The driven pulley of a toy car's belt drive sits on the rear axle.

Datum: the outer face of a 5.2 mm collar already on the axle; distances run outboard.

- Axle: plain 2 mm steel rod, its end 26 mm out. The pulley is pushed on from there by thumb and must stop in the right place by itself.
- Collar: pressed on, 0.5 mm clear of the axle's sheet steel bracket. A feeler fills that gap until the pulley is on, so that the thumb can't shift the collar.
- Belt: 1.3 mm square rubber ring. Its middle runs at 5 mm, in line with the motor's pulley.
- Ratio: 4.1 to 1 with a motor pulley on which the belt's middle runs at 5.5 mm diameter. Shafts are 27.1 mm apart.
- The floor is 17 mm below the axle; keep 4 mm free.
- A wheel starts at 17.2 mm.
- Torque up to 3.4 mN m; belt pull 0.49 N.
- Low weight. Dry use.
- 50,000 a year.

The ratio puts the belt's middle at 22.5 mm, so the groove's floor is 21.2 mm across. Flanges of 24 mm then cover the belt's full height and still leave 5 mm above the floor.

The collar is the only fixed point on the axle. The hub therefore runs 5 mm inboard from the groove's middle and stops on it, which lines the belt up without measuring. The hub is 7 mm long and 4.6 mm across. Its 2.1 mm bore guides the axle, and three ribs at 1.9 mm in the outer 3.7 mm do the gripping, so a thumb can press it on.

The groove is 1.4 mm wide at its floor and 2 mm at its mouth, which guides the 1.3 mm belt in. The rim is 4 mm wide on a 2 mm web, recessed on both sides for weight and even walls.

It is injection moulded in PP, with two slides for the groove.

CAD program (CadQuery, mm):

```python
"""Axle pulley. The long side of its hub stops on the near collar, which puts its groove in line with the motor pulley's.
z = 0 is the groove's middle and +z points outboard, so the collar's outer face lies at z = -5."""

from math import radians, tan
import cadquery as cq

PITCH = 5
DRAFT = 1
LEAD_IN = 0.3  # at the mouths of pressed bores
EDGE_R, ROOT_R = 0.3, 0.5  # moulded edges and inside corners
WALL_LEAN = 0.3  # run of a shallow recess's wall
BRACKET_HOLE = 3  # in the axle's bracket, from the outside of a cheek to the first row of holes
BRACKET_SPAN = 2 * BRACKET_HOLE + 2 * PITCH
GRIP_D = 1.9  # pressed on a plain 2 mm shaft: the collars' bore, and the crests of the ribs in wheels and pulleys
HUB_BORE = 2.1  # it guides the shaft, and only its ribs grip
RIBS, RIB_ANGLE, RIB_L, RIB_RAMP = 3, 25, 3.7, 0.6  # a thumb presses a wheel on with 35 N; it carries ten times the axle's torque at standstill
COLLAR_L = 3
COLLAR_GAP = 0.5
GROOVE_MOUTH = 2
GROOVE_FLOOR = 1.4
LARGE_D, LARGE_ROOT, LARGE_W = 24, 21.2, 4
LARGE_RECESS = 18.6
LARGE_WEB, LARGE_HUB_D = 2, 4.6
BELT_Y = -14
FAR_ROW = PITCH / 2
BRACKET_Y = FAR_ROW  # middle of the axle's bracket, which lies off the car's middle, away from the belt
COLLAR_OUT = BRACKET_SPAN / 2 + COLLAR_GAP
LARGE_HUB_IN = BRACKET_Y - COLLAR_OUT - COLLAR_L - BELT_Y  # from the axle pulley's groove to the collar that its hub stops on
SLOPE = tan(radians(DRAFT))


def half_section(points):
    """The outline (radius, height) of a round piece, ready to revolve about z. A third number rounds that corner."""
    outline = [point[:2] for point in points]
    section = cq.Sketch().polygon([*outline, outline[0]])
    for radius, height, rounding in (point for point in points if len(point) == 3):
        corner = cq.selectors.NearestToPointSelector((radius, height, 0))
        section = section.reset().vertices(corner).fillet(rounding)
    return cq.Workplane("XZ").placeSketch(section.reset())


def make_grip_ribs(end):
    """Ribs in a hub's bore, for a shaft that comes from below. They ramp up out of its wall and run on to its upper end, so that the core pin draws freely."""
    crest, root, start = GRIP_D / 2, HUB_BORE - GRIP_D / 2, end - RIB_L
    rib = half_section([(root, start), (root, end), (crest, end), (crest, start + RIB_RAMP)]).revolve(RIB_ANGLE, (0, 0, 0), (0, 1, 0)).val()
    return cq.Workplane("XY").polarArray(0, RIB_ANGLE, 360, RIBS).eachpoint(lambda loc: rib.moved(loc))


def long_bore(mouth, end):
    """The wall of a long hub's bore from its upper end down to its mouth: the stretch for the ribs, the drafted guide and the lead-in."""
    bore, start = HUB_BORE / 2, end - RIB_L
    wide = bore + (start - mouth) * SLOPE
    return [(bore, end), (bore, start), (wide, mouth + LEAD_IN), (wide + LEAD_IN, mouth)]


def groove(outside, root):
    """The rim of a pulley from below to above its groove, whose middle is z = 0."""
    return [(outside / 2, -GROOVE_MOUTH / 2), (root / 2, -GROOVE_FLOOR / 2), (root / 2, GROOVE_FLOOR / 2), (outside / 2, GROOVE_MOUTH / 2)]


hub, recess, side, web = LARGE_HUB_D / 2, LARGE_RECESS / 2, LARGE_W / 2, LARGE_WEB / 2
rim = LARGE_D / 2 - (side - GROOVE_MOUTH / 2) * SLOPE
ribs = make_grip_ribs(side)
pulley = half_section([
    *long_bore(-LARGE_HUB_IN, side), (hub, -LARGE_HUB_IN), (hub + WALL_LEAN, -web, ROOT_R), (recess - WALL_LEAN, -web, ROOT_R), (recess, -side, EDGE_R), (rim, -side, EDGE_R),
    *groove(LARGE_D, LARGE_ROOT),
    (rim, side, EDGE_R), (recess, side, EDGE_R), (recess - WALL_LEAN, web, ROOT_R), (hub + WALL_LEAN, web, ROOT_R), (hub, side),
]).revolve(360, (0, 0, 0), (0, 1, 0))

result = pulley.union(ribs)
```
